- The lower of two plates that hold a drone rotor's two folding blades to the motor.
- Datum: the rotor's axis and the top of the motor's posts.
- Motor: four M5 threads, 12 mm deep, at (±13, ±15). The shaft's head, 26.96 mm across and 4 mm high, stands above the posts and must centre the rotor.
- Blades pivot at 40 mm either side of the axis on 14 mm sleeves, with friction washers 32 mm across.
- An M8 × 30 screw comes down through each sleeve, using 20 mm of its length above this plate. There is no room for a nut below.
- Each blade pulls outward with 5.7 kN at 2,500 rpm; motor torque reaches 20 N m.
- Outdoors, with fertiliser spray.
- Yearly need: 240,000.

A failure here throws a blade, so I want sound metal with its grain along the pull: 6061-T6, forged, then milled and anodised.

Thickness follows from the M8 screws. They have 10 mm left for thread and no nut, so the plate is 11 mm thick and is itself the nut. Across a blade hole the ear is 31 mm wide, which leaves about 250 mm² after draft. Even if this plate took the whole pull, that is 5,700 / 250 = 23 MPa of tension. The pull acts 7 mm above the plate, so 12.5 mm above its middle, and would then add bending: 5,700 × 12.5 / 455 mm³ = 157 MPa. The total of 180 MPa stays below the 240 MPa at which forged 6061-T6 may yield, and in fact the upper plate shares the pull and holds the screw upright. The ear also backs nearly all of the 32 mm washer.

The middle widens to about 57 mm to surround the 27 mm bore, which centres on the shaft's head with 0.04 mm play, and the four 5.5 mm holes for the motor screws. The sides draft 4° both ways from mid-thickness, so the forging dies part there.

The part in FreeCAD (millimetres):

```python
"""Inner blade clamp."""

import math
import FreeCAD as App
import Part
from FreeCAD import Vector

BOTH = (1, -1)
HUB_SCREWS = [(a * 13, b * 15) for a in BOTH for b in BOTH]
INNER_CLAMP = 11
BLADE_BOLT = 40


def tan(degrees):
    return math.tan(math.radians(degrees))


def both_ways(half):
    """An outline from its half at +x."""
    return [*half, *[(-c[0], *c[1:]) for c in reversed(half) if c[0]]]


def sketch(corners, inset=0, z=0):
    """The wire round corners (x, y, radius), counterclockwise, drawn in by inset."""
    points = [Vector(x, y, z) for x, y, r in corners]
    turns = []
    for k, (p, corner) in enumerate(zip(points, corners)):
        a = (p - points[k - 1]).normalize()
        b = (points[(k + 1) % len(points)] - p).normalize()
        p = p + Vector(0, 0, 1).cross(a + b) * (inset / (1 + a.dot(b)))
        r = corner[2] - math.copysign(inset, a.cross(b).z)
        half = math.acos(a.dot(b)) / 2
        reach = r * math.tan(half)
        middle = p + (b - a).normalize() * (r * (1 / math.cos(half) - 1))
        turns.append((p - a * reach, middle, p + b * reach))
    edges = []
    for turn, following in zip(turns, turns[1:] + turns[:1]):
        edges.append(Part.Arc(*turn).toShape())
        edges.append(Part.LineSegment(turn[-1], following[0]).toShape())
    return Part.Wire(edges)


def prism(corners, z0, z1, draft, back):
    """The outline at z0 drawn to z1 with draft, and to the other side as far as back."""
    wires = [sketch(corners, abs(z - z0) * tan(draft), z) for z in (back, z0, z1)]
    return Part.makeLoft(wires, True, True)


CLAMP_BORE = 27
BLADE_BOLTS = [(s * BLADE_BOLT, 0) for s in BOTH]
CLAMP_EAR, CLAMP_DRAFT = 15.5, 4
CLAMP_OUTLINE = both_ways([
    (0, -38, 28),
    (25, -CLAMP_EAR, 12),
    *[(BLADE_BOLT + CLAMP_EAR - 0.5, s * CLAMP_EAR, CLAMP_EAR - 0.6) for s in (-1, 1)],
    (25, CLAMP_EAR, 12),
    (0, 38, 28),
])

thickness = INNER_CLAMP


def hole(at, radius):
    """A cutter right through the plate."""
    return Part.makeCylinder(radius, thickness + 2, Vector(at[0], at[1], -1))


plate = prism(CLAMP_OUTLINE, thickness / 2, thickness, CLAMP_DRAFT, back=0)
holes = [hole((0, 0), CLAMP_BORE / 2)]
holes += [hole(at, 4) for at in BLADE_BOLTS]
holes += [hole(at, 2.75) for at in HUB_SCREWS]

result = plate.cut(holes)
Part.show(result)
```
